Carries a servo's motor, angle sensor and gear axes. Datum: centre of the underside, z up.
- Case layers above and below: 59.5 x 29 mm, located here, sealed by 0.8 mm cord. Screws 2.5 mm at (±26.6, ±11.35).
- Motor below, x = -13.9: pilot 6.4 x 1.5, M2 threads at y = ±8.5, key hole 2.2 mm at x = -20.4. Its pinion, 5.5 across, reaches z = 4.9.
- Same axis: fixed 2.97 mm pin from z = 6.5 up. A cup-shaped gear, bore 9.6, turns around its support from z = 4.9; the cup's roof is at 10.1.
- x = -0.1: pin in a brass bush, 5 x 2.1, top at z = 3; 170 N. Its 23.7 mm wheel, z = 3.1 to 4.3, meshes with the motor pinion and enters sideways.
- x = 15.5: bearing, bore 7, z = 4.8 to 8.3, 320 N sideways. Sensor below, face at z = -1.5, bush 5 x 2.5, 2.2 mm tapping screws at y = ±8.5; its 3.5 mm shaft passes up through.
- 20,000 a year.

Seats for three axes, a pilot and a seal on each face make this a moulding; PA6-GF30 gives the stiffness.

The bearing stands on a post 6.99 mm across with a 4 mm bore for the sensor's shaft. At its root, 1.75 mm below the load, 320 N gives 320 x 1.75 / 29.7 = 19 MPa. Three ribs, 4 mm wide, tie its pedestal to the rim, and 1.5 mm fillets blend them in.

Over the motor pinion stands a hood, 9 mm across, with a boss of 6 mm that takes the far pin 3.4 mm deep. The hood is cut away on one side so that the wheel can reach the pinion. The pedestal is cut likewise, 12 mm from the wheel's axis, and clears the wheel by 0.16 mm. Inside, the hood leans 3 degrees where the mould's halves shut on each other in that window.

Four hollow dowels below and two above locate the neighbours. A 2 mm peg keys the motor.

The part in build123d (millimetres):

```python
"""Deck."""

import math
from collections import namedtuple
from build123d import *

LENGTH = 59.5
WIDTH = 29
CORNER_R = 0.6
BASE_H, SLEEVE_H, DECK_H = 5.7, 27, 3.7
SLEEVE_Z = BASE_H
DECK_Z = SLEEVE_Z + SLEEVE_H
DRAFT, CORE_DRAFT, SHUT_OFF = 1, 0.6, 3  # the last is where a mould's halves shut on each other
FLOOR = 1.6
INNER_R = 0.5
LEAD_IN = 0.3
SCREW_INSET = 3.15
SCREW_GRID = LENGTH - 2 * SCREW_INSET, WIDTH - 2 * SCREW_INSET, 2, 2
SCREW_HOLE = 2.7
DOWEL_D = 4.3
DOWEL_H = 1.3
DOWEL_CHAMFER = 0.2
ROUND_DOWEL, SLOT_DOWEL = [(end * SCREW_GRID[0] / 2, -SCREW_GRID[1] / 2) for end in (-1, 1)]  # the cover's two dowels: a round seat beside the far pin, a slot at the output end
Outline = namedtuple("Outline", "end side corner radius")  # eight sides: how far inside the case's ends and sides, how far inside the screws' axes, and the corners' radius
TRAY_ROOM = Outline(2.45, 2.45, 4, 1.5)
SEAL_LINE = Outline(1.25, 1.25, 2.75, 3)  # the case joints' O-rings pass inside the screws, with lands of 0.7 or more
GROOVE_W = 1
GROOVE_DEPTH = 0.6
Gear = namedtuple("Gear", "module teeth shift thinning")  # a mesh's backlash is the sum of its thinnings; the wheel takes most of it, so that the pinion keeps its tips
PINION_1, WHEEL_2 = Gear(0.4, 13, 0.5, 0.02), Gear(0.4, 56, -0.5, 0.06)
PINION_3, OUTPUT_WHEEL = Gear(0.6, 12, 0.4, 0.015), Gear(0.6, 40, -0.4, 0.045)
OUTPUT_X = 15.5
MIDDLE_X = OUTPUT_X - PINION_3.module * (PINION_3.teeth + OUTPUT_WHEEL.teeth) / 2
MOTOR_X = MIDDLE_X - PINION_1.module * (PINION_1.teeth + WHEEL_2.teeth) / 2  # the far pin stands above the motor
GEAR_1_Z = 35.8
GEAR_2_Z = 37.6
CUP_DEPTH = 5.2
HUB_PROUD, END_PLAY = 0.1, 0.1  # each pin's stack of gears has three such plays
BORE_CHAMFER = 0.15
PIN_D, MIDDLE_PIN_L, FAR_PIN_L = 2.97, 17.6, 12
BUSH_D = 5
BUSH_L = 2.1
BUSH_PRESS = 0.05
BUSH_BOSS_D = 8
PIN_PRESS = 0.03
DECK_BUSH_Z = GEAR_1_Z - END_PLAY - BUSH_L
FAR_PIN_Z, HOOD_TOP_Z = DECK_BUSH_Z + MIDDLE_PIN_L - FAR_PIN_L, GEAR_2_Z + CUP_DEPTH - 2 * END_PLAY
Bearing = namedtuple("Bearing", "bore d width ring")
LOWER_BEARING = Bearing(7, 14, 3.5, 0.9)
SHAFT_PLAY = 0.01
OUTPUT_Z = 37.5
HOOD_D, HOOD_H, HOOD_ROOM_H, HOOD_BOSS_D = 9, 6.6, 5.4, 6
GEAR_1_ROOM = 12
PEDESTAL_D, POST_BORE, DECK_RIB_T, DECK_RIB_R = 8.8, 4, 4, 1.5
POST_TOP = OUTPUT_Z + LOWER_BEARING.width - HUB_PROUD - DECK_Z
POT_PILOT, POT_BOSS_D, POT_SEAT_D, POT_DROP, PILOT_PLAY = 1.8, 4.6, 8.2, 1.5, 0.1
KEY_X = -6.5
KEY_D = 2
KEY_H = 1.2
MOTOR_BOSS_D = 6.4
MOTOR_SCREW_PITCH = 17
MOTOR_SCREW_HOLE = 2.2
POT_BUSH_D = 5
POT_BUSH_H = 2.5
POT_SCREW_PITCH = 17
LOW = Align.CENTER, Align.CENTER, Align.MIN
HIGH = Align.CENTER, Align.CENTER, Align.MAX


def slope(degrees):
    return math.tan(math.radians(degrees))


def level(z):
    return Plane.XY.offset(z)


def octagon(outline, z=0):
    with BuildSketch(level(z)) as plan:
        Rectangle(LENGTH - 2 * outline.end, WIDTH - 2 * outline.side)
        chamfer(plan.vertices(), 2 * SCREW_INSET + outline.corner * math.sqrt(2) - outline.end - outline.side)
        fillet(plan.vertices(), outline.radius)
    return plan.sketch


def tray_room(rim_z, depth):
    """The inside of the deck, from its rim down."""
    with BuildPart(mode=Mode.PRIVATE) as room:
        extrude(octagon(TRAY_ROOM, rim_z), -depth, taper=DRAFT)
        fillet(room.edges().group_by(Axis.Z)[0], INNER_R)
    return room.part


def seal_groove(z):
    with BuildSketch(level(z)) as groove:
        offset(octagon(SEAL_LINE), GROOVE_W / 2, mode=Mode.ADD)
        offset(octagon(SEAL_LINE), -GROOVE_W / 2, mode=Mode.SUBTRACT)
    return groove.sketch


def case_dowels(face, *places):
    """Dowels that stand out of that plane, at those places or on all four screws' axes."""
    with BuildPart(mode=Mode.PRIVATE) as dowels:
        with Locations(face), Locations(*places) if places else GridLocations(*SCREW_GRID):
            Cylinder(DOWEL_D / 2, DOWEL_H, align=LOW)
        chamfer(dowels.edges().group_by(Axis(face.origin, face.z_dir))[-1], DOWEL_CHAMFER)
    return dowels.part


def hood_room():
    """It centres the motor's boss in the floor and holds its pinion above, where it leans in for the shut-off of the hood's window."""
    r, height = (MOTOR_BOSS_D + PILOT_PLAY) / 2, HOOD_ROOM_H - FLOOR
    mouth = r + FLOOR * slope(CORE_DRAFT)
    with BuildPart(mode=Mode.PRIVATE) as room:
        with Locations((MOTOR_X, 0)):
            Cone(mouth, r, FLOOR, align=LOW)
            Cone(mouth + LEAD_IN, mouth - LEAD_IN, 2 * LEAD_IN, align=LOW)
        with Locations((MOTOR_X, 0, FLOOR)):
            Cone(r, r - height * slope(SHUT_OFF), height, align=LOW)
    return room.part


bush_z, hood_top, pedestal_top = DECK_BUSH_Z - DECK_Z, HOOD_TOP_Z - DECK_Z, OUTPUT_Z - DECK_Z
with BuildPart() as deck:
    with BuildSketch():
        RectangleRounded(LENGTH, WIDTH, CORNER_R)
    extrude(amount=DECK_H, taper=CORE_DRAFT)
    add(tray_room(DECK_H, DECK_H - FLOOR), mode=Mode.SUBTRACT)
    add([case_dowels(level(DECK_H), ROUND_DOWEL, SLOT_DOWEL), case_dowels(-Plane.XY)])
    # hood over the motor pinion and pedestal of the lower bearing, cut back to let the first wheel pass
    for x, d, top in (MOTOR_X, HOOD_D, HOOD_H), (OUTPUT_X, PEDESTAL_D, pedestal_top):
        with BuildSketch(level(FLOOR)):
            with Locations((x, 0)):
                Circle(d / 2)
            with Locations((MIDDLE_X, 0)):
                Rectangle(2 * GEAR_1_ROOM, WIDTH, mode=Mode.SUBTRACT)
        extrude(amount=top - FLOOR, taper=CORE_DRAFT)
    add(hood_room(), mode=Mode.SUBTRACT)
    # boss of the far pin and post of the lower bearing, both whole all round
    with BuildSketch(level(HOOD_ROOM_H)):
        with Locations((MOTOR_X, 0)):
            Circle(HOOD_BOSS_D / 2)
    extrude(amount=hood_top - HOOD_ROOM_H, taper=CORE_DRAFT)
    with Locations((OUTPUT_X, 0, pedestal_top)):
        Cylinder((LOWER_BEARING.bore - SHAFT_PLAY) / 2, POST_TOP - pedestal_top, align=LOW)
    chamfer(deck.edges(Select.LAST).sort_by(Axis.Z)[-1], LEAD_IN)
    # ribs from the pedestal through the potentiometer's screw bosses to the rim
    with BuildSketch(level(FLOOR)):
        with Locations((OUTPUT_X, 0)):
            Rectangle(DECK_RIB_T, WIDTH - 2 * SEAL_LINE.side)
            Rectangle(LENGTH / 2 - OUTPUT_X - SEAL_LINE.end, DECK_RIB_T, align=(Align.MIN, Align.CENTER))
            with GridLocations(0, POT_SCREW_PITCH, 1, 2):
                Circle(POT_BOSS_D / 2)
    extrude(amount=DECK_H - FLOOR, taper=DRAFT)
    roots = deck.edges(Select.NEW).filter_by_position(Axis.Z, FLOOR, DECK_H, inclusive=(False, False))
    fillet(roots.filter_by(lambda edge: math.hypot(edge.center().X - OUTPUT_X, edge.center().Y) < PEDESTAL_D / 2), DECK_RIB_R)
    extrude(seal_groove(DECK_H), -GROOVE_DEPTH, mode=Mode.SUBTRACT)
    extrude(seal_groove(0), GROOVE_DEPTH, mode=Mode.SUBTRACT)
    # underneath: the potentiometer's seats and the motor's peg
    with BuildSketch():
        with Locations((OUTPUT_X, 0)):
            Circle(POT_SEAT_D / 2)
            with GridLocations(0, POT_SCREW_PITCH, 1, 2):
                Circle(POT_BOSS_D / 2)
    extrude(amount=-POT_DROP, taper=DRAFT)
    with Locations((MOTOR_X + KEY_X, 0)):
        Cylinder(KEY_D / 2, KEY_H, align=HIGH)
    chamfer(deck.edges(Select.LAST).sort_by(Axis.Z)[0], LEAD_IN)
    # boss of the middle pin, and the holes
    with BuildSketch(level(FLOOR)):
        with Locations((MIDDLE_X, 0)):
            Circle(BUSH_BOSS_D / 2)
    extrude(amount=bush_z + BUSH_L - HUB_PROUD - FLOOR, taper=DRAFT)
    with Locations((MIDDLE_X, 0, bush_z + BUSH_L)):
        Cylinder((BUSH_D - BUSH_PRESS) / 2, BUSH_L, align=HIGH, mode=Mode.SUBTRACT)
        Cone(BUSH_D / 2 - LEAD_IN, BUSH_D / 2 + LEAD_IN, 2 * LEAD_IN, align=HIGH, mode=Mode.SUBTRACT)
    with Locations((MOTOR_X, 0, hood_top)):
        CounterSinkHole((PIN_D - PIN_PRESS) / 2, PIN_D / 2 + BORE_CHAMFER, hood_top + DECK_Z - FAR_PIN_Z, 90)
    with Locations((MOTOR_X, 0)), GridLocations(0, MOTOR_SCREW_PITCH, 1, 2):
        Hole(MOTOR_SCREW_HOLE / 2)
    with Locations((OUTPUT_X, 0, -POT_DROP)):
        spigot, top = (POT_BUSH_D + PILOT_PLAY) / 2, POT_DROP + POST_TOP
        Cylinder(spigot, POT_BUSH_H + HUB_PROUD, align=LOW, mode=Mode.SUBTRACT)
        Cone(spigot + LEAD_IN, spigot, LEAD_IN, align=LOW, mode=Mode.SUBTRACT)
        Cone(POST_BORE / 2 + top * slope(CORE_DRAFT), POST_BORE / 2, top, align=LOW, mode=Mode.SUBTRACT)
        with GridLocations(0, POT_SCREW_PITCH, 1, 2):
            Hole(POT_PILOT / 2)
    with GridLocations(*SCREW_GRID):
        Hole(SCREW_HOLE / 2)

result = deck.part
```
